- Front half of the soft sleeve over the left hind leg of a walking plush toy.
- Datum: the hip axis on the toy's centre plane; distances are outward and down along the leg.
- It is sewn to the body round a circle of 20 mm radius, 43 mm out, and to the sleeve's back half along both flanks, in the plane through the leg's middle.
- At the foot it meets a ring centred about 83 mm out, 100 mm down and 2 mm back. The ring's flange is 40 mm across, with a 32 mm skirt below it, round which the hem is tied. The ring leans in by 7° and tips toes down by 10°.
- Inside runs a spring strip, 18 mm wide with its cover. It goes outward, then turns down on a 42 mm radius.
- The leg swings 25° each way and must not be held back. Pulls on the hoof go through the strip.
- 100,000 a year.

The sleeve has to hide the strip without working against it, so I leave it unfilled and cut it full. The cloth is short-pile polyester plush, 1 mm thick, cut flat with 6 mm allowances. At rest the surplus lies in shallow folds down the middle of the leg, and they open as the leg swings. The folds die out toward both ends, where the cloth has to meet the body seam and the ring cleanly.

A dart crosses the front of the thigh, tilted 28°, where the panel turns from outward to downward and flat cloth needs help to follow.

Low down, the panel turns gradually with the ring's lean, so the hem arrives square to it. The hem draws in to a 17 mm radius under the flange. Once tied there, it can't slip up over a flange of 20 mm radius.

CAD program (build123d, mm):

```python
"""Left hindleg front."""

import math
from bisect import bisect
from functools import cache
from itertools import accumulate
from build123d import *

BODY_PITCH = 15  # the spine falls toward the chest
BODY = Pos(-3, 0, 113.5) * Rot(0, BODY_PITCH, 0)  # x along the spine, z along the neck
SHOULDER_X, HIP_X = 38, -74
WAIST_X = -5  # a seam where the spine bends
NECK_X = 50
NECK_R = 23
NECK_Z0 = 50
NECK_Z1 = 58
TAIL_X = -55
CLOTH = 1.0  # short-pile polyester plush
BELLY_Z = -21  # belly seam
EAR_SEAM_X, BRIDGE_X, GUSSET_HALF, GUSSET_Z = 54, 105, 19, 90  # the head's seams lie in planes
FAR = 200  # beyond every panel
TRUNK = [
    (-106, 9, -106, 3, 3, 0, 2), (-106, 28, -106, -15, 33, 0, 2.3), (-86, 48, -86, -30, 44, -0.1, 2.4), (-49, 66, -53, -32, 41, 0.1, 2.6),
    (-15, 52, -16, -40, 37, 0.05, 2.6), (12, 38, 18, -40, 36, -0.1, 2.5), (23, 37, 48, -28, 37, -0.2, 2.4), (26, 38, 69, 5, 27, 0, 2.1),
    (27, 41, 73, 28, NECK_R, 0, 2), *[(NECK_X - NECK_R, z, NECK_X + NECK_R, z, NECK_R, 0, 2) for z in (45, 51, 60, 70)]]
TRUNK_WRINKLES = dict(depth=1.1, pitch=19, slant=(1, 0, -0.45), between=(0.34, 0.7), wander=0.5)
HEAD = [
    (11, 107, 11, 101, 3, 0, 2), (11, 126, 11, 82, 22, 0, 2.1), (29, 147, 29, 64, 38, 0, 2.2), (56, 155, 56, 59, 52, -0.2, 2.4),
    (83, 149, 83, 62, 47, -0.15, 2.5), (99, 124, 99, 65, 34, -0.15, 2.6), (103, 111, 103, 66, 30, 0, 2.8), (120, 111, 120, 66, 26, 0, 2.8),
    (134, 105, 134, 73, 18, 0, 2.6), (134, 92, 134, 86, 3, 0, 2.2)]
PEAK_HIGH, PEAK_BEHIND, PEAK_AHEAD, PEAK_ASIDE = 12.5, 22, 14, 15  # the tail's spring lifts the rump to a soft peak: its height, and how far it spreads
CUFF_R = 21
HEM_R, HEM_Z = 17, 2.4  # the hem is drawn in under the cuff ring's flange
HOOF_ROLL, CUFF_BLEND = 7, (24, 44)  # each hoof leans in with its splayed leg; between these heights the sleeve turns with it
FORE = dict(
    x=SHOULDER_X, root_y=39, root_r=19, track=61, pitch=23, toe=1,
    rows=[(36, 19, 36, -19, 19, 19), (42, 19, 39, -19, 19, 19), (62, 17, 42, -19, 17, 22), (78, -8, 44, -24, 12, 28), (81, -36, 45, -39, 11, 31), (85, -57, 43, -56, 14, 31)],
    wrinkles=dict(depth=1.7, pitch=17, slant=(0.25, -0.2, 1), between=(0.17, 0.8), wander=1.3),
    strip=0.35, bow=25, knee=42, lean=10)  # its spring
HIND = dict(
    x=HIP_X, root_y=43, root_r=20, track=82, pitch=-1, toe=-10,
    rows=[(40, 20, 40, -20, 20, 20), (47, 20, 44, -20, 20, 20), (62, 20, 52, -22, 21, 19), (77, 6, 60, -21, 17, 18), (88, -15, 61, -21, 9, 18), (97, -34, 54, -37, 21, 20), (103, -52, 52, -54, 23, 22), (108, -72, 56, -72, 23, 23)],
    wrinkles=dict(depth=1.3, pitch=25, slant=(-0.45, 0.3, 1), between=(0.2, 0.82), wander=1.2),
    strip=0.45, bow=42, knee=66, lean=5)  # its spring
LEGS = dict(fore=FORE, hind=HIND)
DART_SEAT, DART = Pos(2, 75, -11.4) * Rot(28, 0, 0), (30, 30, 0.8)  # a seam across the front of each thigh
DART_DEEP = 0.4
EAR = [(-3, 17.5, -3, -19, 2.8, 3), (3, 19.5, 3, -17.5, 3.2, 4), (11, 21.5, 15, -12, 5, 5.5), (20, 21.5, 24, -3, 5.5, 5.2), (28, 19.5, 30.5, 6, 4.4, 4), (33, 17.5, 34.5, 9.5, 3, 3), (33.4, 15.5, 34.1, 11.5, 1.8, 1.8)]
EAR_FULL, EAR_DISH, EAR_DISH_AT, EAR_DISH_R = 2.6, 2.2, (14, 6), 8  # the lining sinks in to a hollow
HORN_LEAN = -34
HORN = [(9.5, -10), (11.9, 1), (9.3, 10), (9.4, 15.5), (6.9, 21.5), (6.2, 26), (3.5, 31.5), (3.5, 34.5), (2.4, 38)]  # radius, height: waists and bulges in turn
HORN_TOP = 39.5
MOUTH_X = -6.5
DECK_TOP = -1.6
DECK = 1.8
GRIPS = [(-19.5, 19), (-12, 22.5), (-4, 22.5)]
GRIP_CREST = 1.9
TREAD = (16, 16)
TREAD_SQUEEZE = 0.2
DECK_UNDER = DECK_TOP - DECK
TREAD_TOP = DECK_UNDER + TREAD_SQUEEZE
RING_Z = 10
ANKLE_RIVET_Z = 20
DRAFT = 1
FOOT, HANGING = (Align.CENTER, Align.CENTER, Align.MIN), (Align.CENTER, Align.CENTER, Align.MAX)


def sin(degrees):
    return math.sin(math.radians(degrees))


def cos(degrees):
    return math.cos(math.radians(degrees))


def leg_frame(leg):
    """At the leg's root on the centre plane, z up along the leg."""
    return Pos((BODY * Pos(leg["x"], 0, 0)).position) * Rot(0, -leg["pitch"], 0)


def ankle(leg, side, share=1):
    """The turn of a hoof on its leg, about the ankle rivets, seen from the middle of the cuff at the hoof's widest line."""
    return Pos(0, 0, ANKLE_RIVET_Z) * Rot(0, -share * leg["toe"], 0) * Rot(share * side * HOOF_ROLL, 0, 0) * Pos(0, 0, -ANKLE_RIVET_Z)


def leg_length(leg):
    """From the root to the hoof's widest line, so that the lowest grip stands on the floor."""
    hoof = leg_frame(leg) * ankle(leg, 1)
    crests = [(x - MOUTH_X, (TREAD_TOP + depth) * sin(DRAFT) - TREAD[1] / 2, GRIP_CREST - depth) for x, depth in GRIPS]
    return (min((hoof * Pos(crest)).position.Z for crest in crests) - GRIP_CREST) / cos(leg["pitch"])


def cuff_frame(leg, side, share=1):
    """Of the cuff ring, in the leg's frame."""
    return Pos(0, side * leg["track"], -leg_length(leg)) * ankle(leg, side, share)


def blend(rows, t):
    """The row at t (0 to 1) on the cubic B-spline that the guide rows steer."""
    spans = len(rows) - 3
    knots, k = [0] * 3 + list(range(spans + 1)) + [spans] * 3, min(int(t * spans), spans - 1)
    near = list(rows[k:k + 4])
    for level in (1, 2, 3):
        for j in range(3, level - 1, -1):
            f = (t * spans - knots[j + k]) / (knots[j + k + 4 - level] - knots[j + k])
            near[j] = [a + (b - a) * f for a, b in zip(near[j - 1], near[j])]
    return near[3]


def wrinkle(p, along, turn, depth, pitch, slant, between, wander):
    """Height of the folds of slack cloth at p; they die away at both ends of their stretch."""
    s, f = p.dot(Vector(slant)), min(max((along - between[0]) / (between[1] - between[0]), 0), 1)
    return depth * min(2 * math.sin(math.pi * f) ** 2, 1) * math.sin(math.tau * s / pitch + wander * math.sin(2 * turn + s / 14))


def rings(rows, plane, count, wrinkles=None, around=30, fine=600):
    """Rings of points at even steps along a stuffed shape. A row: two points in the seam plane, the depth to each side of it, belt, fullness."""
    samples = [blend(rows, k / fine)[:6] for k in range(fine + 1)]
    run, grid = [0, *accumulate(map(math.dist, samples, samples[1:]))], []
    for along in (i / (count - 1) for i in range(count)):
        k = min(bisect(run, along * run[-1]), fine) - 1
        au, av, bu, bv, plus, minus, belt, full = blend(rows, (k + (along * run[-1] - run[k]) / (run[k + 1] - run[k])) / fine)
        middle, ring = plane.from_local_coords(((au + bu) / 2, (av + bv) / 2, 0)), []
        for turn in (math.tau * (j / around - 0.25) for j in range(around)):
            r = (abs(math.cos(turn)) ** full + abs(math.sin(turn)) ** full) ** (-1 / full)
            c, d = r * math.cos(turn), r * math.sin(turn)
            f = (1 + c + belt * (1 - c * c)) / 2
            p = plane.from_local_coords((bu + (au - bu) * f, bv + (av - bv) * f, d * (plus + minus) / 2 + d * d * (plus - minus) / 2))
            ring.append(p + (p - middle).normalized() * wrinkle(p, along, turn, **wrinkles) if wrinkles else p)
        grid.append(ring)
    return grid


def stuffed(grid, inset):
    """The solid lofted through the rings, with its face moved in by inset."""
    wires, n = [], len(grid[0])
    for i, ring in enumerate(grid):
        before, after = grid[max(i - 1, 0)], grid[min(i + 1, len(grid) - 1)]
        points = [p - (ring[(j + 1) % n] - ring[j - 1]).cross(after[j] - before[j]).normalized() * inset for j, p in enumerate(ring)]
        if i in (0, len(grid) - 1):  # the ends stay flat
            normal = (ring[n // 3] - ring[0]).cross(ring[-n // 3] - ring[0]).normalized()
            level = sum(p.dot(normal) for p in points) / n
            points = [p + normal * (level - p.dot(normal)) for p in points]
        loop, step = points + points[:3], n // 3
        way = lambda j: (8 * (loop[j + 1] - points[j - 1]) - (loop[j + 2] - points[j - 2])) / 12
        wires.append(Wire([Edge.make_spline(loop[j:j + step + 1], [way(j), 0.99 * way(j + step)], parameters=list(range(step + 1)), scale=False) for j in range(0, n, step)]))
    return Solid.make_loft(wires)


def both_sides(rows):
    return [(*row[:5], *row[4:]) for row in rows]


def peak(p):
    """How far the tail's spring lifts the cloth at p."""
    along = ((p.X - TAIL_X) / PEAK_AHEAD) ** 2 if p.X > TAIL_X else ((TAIL_X - p.X) / PEAK_BEHIND) ** 3
    return Vector(0, 0, PEAK_HIGH * math.exp(-along - (p.Y / PEAK_ASIDE) ** 2) * (p.Z > 0))


@cache
def trunk(inset):
    from_neck = [[p + peak(p) for p in ring[::-1]] for ring in rings(both_sides(TRUNK), Plane.XZ, 60, TRUNK_WRINKLES)[::-1]]
    return stuffed(from_neck, inset)


@cache
def skull(inset):
    return stuffed(rings(both_sides(HEAD), Plane.XZ, 36), inset)


@cache
def head_shape(inset):
    with BuildPart() as head:
        add(skull(inset))
        with Locations((NECK_X, 0, NECK_Z0)):
            Cylinder(NECK_R - inset, GUSSET_Z - NECK_Z0, align=FOOT, rotation=(0, 0, 45))
    return head.part


@cache
def body_shape(pair, inset):
    """The trunk with the roots of one pair of legs."""
    leg = LEGS[pair]
    with BuildPart() as body:
        add(trunk(inset))
        with Locations((leg["x"], 0, 0)):
            Cylinder(leg["root_r"] - inset, 2 * leg["root_y"] + 8, rotation=(90, 0, 20))
    return body.part


@cache
def sleeve_shape(pair, inset):
    leg = LEGS[pair]
    length, upright = leg_length(leg), cuff_frame(leg, 1, 0).inverse()
    cuff = [(leg["track"] + CUFF_R, z - length, leg["track"] - CUFF_R, z - length, CUFF_R, CUFF_R) for z in (22, 13, 4, -7)]
    turns = [cuff_frame(leg, 1, k / 20) * upright for k in range(21)]
    share = lambda p: min(max((CUFF_BLEND[1] - p.Z - length) / (CUFF_BLEND[1] - CUFF_BLEND[0]), 0), 1)
    grid = [[(turns[round(20 * share(p))] * Pos(p)).position for p in ring] for ring in rings([(*row, 0, 2) for row in leg["rows"] + cuff], Plane.YZ, 44, leg["wrinkles"])]
    with BuildPart() as hem:
        with Locations(cuff_frame(leg, 1) * Pos(0, 0, RING_Z - CLOTH + inset)):
            Cylinder(2 * CUFF_R, CUFF_R, align=HANGING)
            Cylinder(HEM_R - inset, CUFF_R, align=HANGING, rotation=(0, 0, 90), mode=Mode.SUBTRACT)
    with BuildPart() as sleeve:
        add(stuffed(grid, inset))
        add(hem.part, mode=Mode.SUBTRACT)
    return sleeve.part


@cache
def ear_shape(inset):
    dish = lambda p: Vector(0, 0, EAR_DISH * math.exp(-(math.dist((p.X, p.Y), EAR_DISH_AT) / EAR_DISH_R) ** 2) * (p.Z > 0))
    return stuffed([[p - dish(p) for p in ring] for ring in rings([(*row, 0, EAR_FULL) for row in EAR], Plane.XY, 22)], inset)


@cache
def horn_shape(inset):
    profile = [(r - inset, h) for r, h in HORN]
    with BuildPart() as horn:
        with BuildSketch(Plane.YZ.rotated((0, HORN_LEAN, 0))):
            with BuildLine():
                for k in range(0, len(profile) - 1, 2):
                    ThreePointArc(profile[k:k + 3])
                TangentArc((0, HORN_TOP - inset), profile[-1], tangent=(1, 0))
                Polyline((0, HORN_TOP - inset), (0, profile[0][1]), profile[0])
            make_face()
        revolve(axis=Axis((0, 0, 0), (sin(HORN_LEAN), 0, cos(HORN_LEAN))))
    return horn.part


def between(shape, x=(-FAR, FAR), y=(-FAR, FAR), z=(-FAR, FAR), less=()):
    """What lies of a shape between these seam planes, less other shapes."""
    with BuildPart() as part:
        add(shape)
        with Locations((x[0], y[0], z[0])):
            Box(x[1] - x[0], y[1] - y[0], z[1] - z[0], align=Align.MIN, mode=Mode.INTERSECT)
        for other in less:
            add(other, mode=Mode.SUBTRACT)
    return part.part


def sleeve_cut(pair, face):
    leg = LEGS[pair]
    return sleeve_shape, [pair], dict(x=(0, FAR) if face == "front" else (-FAR, 0), y=(leg["root_y"], FAR), z=(HEM_Z - leg_length(leg), FAR))


PANELS = {
    "poll": (head_shape, [], dict(x=(-FAR, EAR_SEAM_X), y=(0, FAR), z=(NECK_Z1, FAR))),
    "cheek": (head_shape, [], dict(x=(EAR_SEAM_X, FAR), y=(GUSSET_HALF, FAR), z=(NECK_Z1, FAR))),
    "forehead": (head_shape, [], dict(x=(EAR_SEAM_X, BRIDGE_X), y=(-GUSSET_HALF, GUSSET_HALF), z=(GUSSET_Z, FAR))),
    "muzzle": (head_shape, [], dict(x=(BRIDGE_X, FAR), y=(-GUSSET_HALF, GUSSET_HALF))),
    "chin": (head_shape, [], dict(x=(EAR_SEAM_X, BRIDGE_X), y=(-GUSSET_HALF, GUSSET_HALF), z=(NECK_Z1, GUSSET_Z))),
    "shoulder": (body_shape, ["fore"], dict(x=(WAIST_X, FAR), y=(0, FORE["root_y"]), z=(BELLY_Z, NECK_Z0))),
    "haunch": (body_shape, ["hind"], dict(x=(-FAR, WAIST_X), y=(0, HIND["root_y"]), z=(BELLY_Z, FAR))),
    "fore belly": (trunk, [], dict(x=(WAIST_X, FAR), z=(-FAR, BELLY_Z))),
    "hind belly": (trunk, [], dict(x=(-FAR, WAIST_X), z=(-FAR, BELLY_Z))),
    "ear": (ear_shape, [], dict(x=(-1, FAR), z=(-FAR, 0))),
    "ear lining": (ear_shape, [], dict(x=(-1, FAR), z=(0, FAR))),
    "horn": (horn_shape, [], dict(y=(0, FAR), z=(0, FAR))),
    **{f"{pair}leg {face}": sleeve_cut(pair, face) for pair in LEGS for face in ("front", "back")},
}


@cache
def panel(name):
    """One panel of cloth as it lies in the stuffed toy, up to its seam lines. It is cut flat, with its allowances."""
    shape, which, seams = PANELS[name]
    return between(shape(*which, 0), less=[shape(*which, CLOTH)], **seams)


@cache
def make_left_hindleg_front():
    with BuildPart() as dart:
        with Locations(DART_SEAT):
            Box(*DART, align=(Align.MIN, Align.CENTER, Align.CENTER))
        add(sleeve_shape("hind", DART_DEEP), mode=Mode.SUBTRACT)
    with BuildPart() as front:
        add(panel("hindleg front"))
        add(dart.part, mode=Mode.SUBTRACT)
    return front.part


result = make_left_hindleg_front()
```
